Hold a NEMA 23 stepper of 0.9 kg beside a beam, in line with the shaft that it drives. From the motor's axis, with x forward: the motor has a 38.1 mm pilot 1.6 mm high and four holes on a 47.14 mm square, and is turned 17° anticlockwise, seen from the motor's side. The mount behind this part has M3 threads at x = 22 and 40.5 and holes for 3 mm dowels at x = 28 and 53, all 8.5 mm below the axis. A plate lies 13.5 mm below the axis from x = 38 on. The motor's reaction reaches 1.6 N m at stall. A replacement motor must fit without alignment; indoor use, 200 a year.

Motor and mount face the same plane, so this can be one flat plate, with no bend to spoil the alignment. It is laser-cut from 4 mm stainless 304, and the holes that locate are finished by milling.

A 57 mm square, turned by the same 17°, backs the motor's flange. A tail runs forward from it to x = 57 over the mount, with a sloping upper edge as gusset. Its lower edge stays 0.5 mm above the plate below.

The pilot's bore is 38.14 mm, only 0.04 mm over the pilot, and two dowels pressed into the tail set the plate on its mount. Together they put any motor on the axis. The motor's screws get M4 threads, 4 mm long, in the plate itself. The screw at x = 22 lies under the motor's flange, so it is countersunk, and the other matches it.

The part in build123d (millimetres):

```python
"""Motor bracket."""

import math
from build123d import *

CLEAR = {2: 2.4, 3: 3.4, 4: 4.5, 5: 5.5}
SUNK_HEAD = {3: 6.72}  # ISO 10642
LEAD_IN = 0.3
LIGHT_PRESS = 0.01
SEAT_H = 10
AXIS_H, DRIVE_X = 13.5, 8
SIDE_HOLE_H = 5
MOTOR_PITCH = 47.14
PILOT_D = 38.1
DESCENT_TILT = 17
BRACKET_T = 4
BRACKET_S = 57
BRACKET_R = 6
BRACKET_X1 = 65
BRACKET_KNEE = (50, 14)  # where the gusset meets the tail
MOUNT_GAP = 0.5
MOUNT_DOWEL_XS = (36, 61)
BRACKET_SCREW_XS = (30, 48.5)
DOWEL_D = 3
MOTOR_HOLES = [(a * MOTOR_PITCH / 2, b * MOTOR_PITCH / 2) for a in (-1, 1) for b in (-1, 1)]
DOWEL_HOLE = DOWEL_D - LIGHT_PRESS


def turned(point, angle, about=(0, 0)):
    c, s = math.cos(math.radians(angle)), math.sin(math.radians(angle))
    return about[0] + point[0] * c - point[1] * s, about[1] + point[0] * s + point[1] * c


def near(vertices, *points):
    return [min(vertices, key=lambda v: math.hypot(v.X - x, v.Y - y)) for x, y in points]


def lathed(*outline):
    """A solid of revolution about z from its (r, z) outline."""
    with BuildPart(mode=Mode.PRIVATE) as body:
        with BuildSketch(Plane.XZ):
            Polygon(*outline, align=None)
        revolve(axis=Axis.Z)
    return body.part


def lead_in(d):
    return lathed((0, 0), (0, -LEAD_IN), (d / 2, -LEAD_IN), (d / 2 + LEAD_IN, 0))


def bracket_outline():
    """Seen from the motor, about its axis."""
    corners = [turned((a * BRACKET_S / 2, b * BRACKET_S / 2), DESCENT_TILT) for a, b in ((1, 1), (-1, 1), (-1, -1), (1, -1))]
    low, end = MOUNT_GAP - AXIS_H, BRACKET_X1 - DRIVE_X
    root = (corners[3][0] - (low - corners[3][1]) * math.tan(math.radians(DESCENT_TILT)), low)
    tail = [root, (end, low), (end, SEAT_H + 1 - AXIS_H), (BRACKET_KNEE[0] - DRIVE_X, BRACKET_KNEE[1] - AXIS_H)]
    with BuildSketch(mode=Mode.PRIVATE) as outline:
        Polygon(*corners, *tail, align=None)
        fillet(near(outline.vertices(), *corners[:3], tail[3]), BRACKET_R)
        fillet(near(outline.vertices(), *tail[1:3]), 2)
        chamfer(near(outline.vertices(), corners[3]), 1)
    return outline.sketch


BRACKET_M4 = [turned(p, DESCENT_TILT) for p in MOTOR_HOLES]
BRACKET_HOLES, BRACKET_DOWELS = ([(x - DRIVE_X, SIDE_HOLE_H - AXIS_H) for x in xs] for xs in (BRACKET_SCREW_XS, MOUNT_DOWEL_XS))
BRACKET_BORE = PILOT_D + 0.04  # centres the NEMA 23 pilot

with BuildPart() as bracket:
    extrude(bracket_outline(), BRACKET_T)
    for d, spots in ((BRACKET_BORE, [(0, 0)]), (4, BRACKET_M4), (DOWEL_HOLE, BRACKET_DOWELS)):
        with Locations(*spots):
            Hole(d / 2)
    with Locations(*[(*p, BRACKET_T) for p in BRACKET_HOLES]):
        CounterSinkHole(CLEAR[3] / 2, SUNK_HEAD[3] / 2, counter_sink_angle=90)
    tool = lead_in(BRACKET_BORE)
    with Locations((0, 0, BRACKET_T)):
        add(tool, mode=Mode.SUBTRACT)

result = bracket.part
```
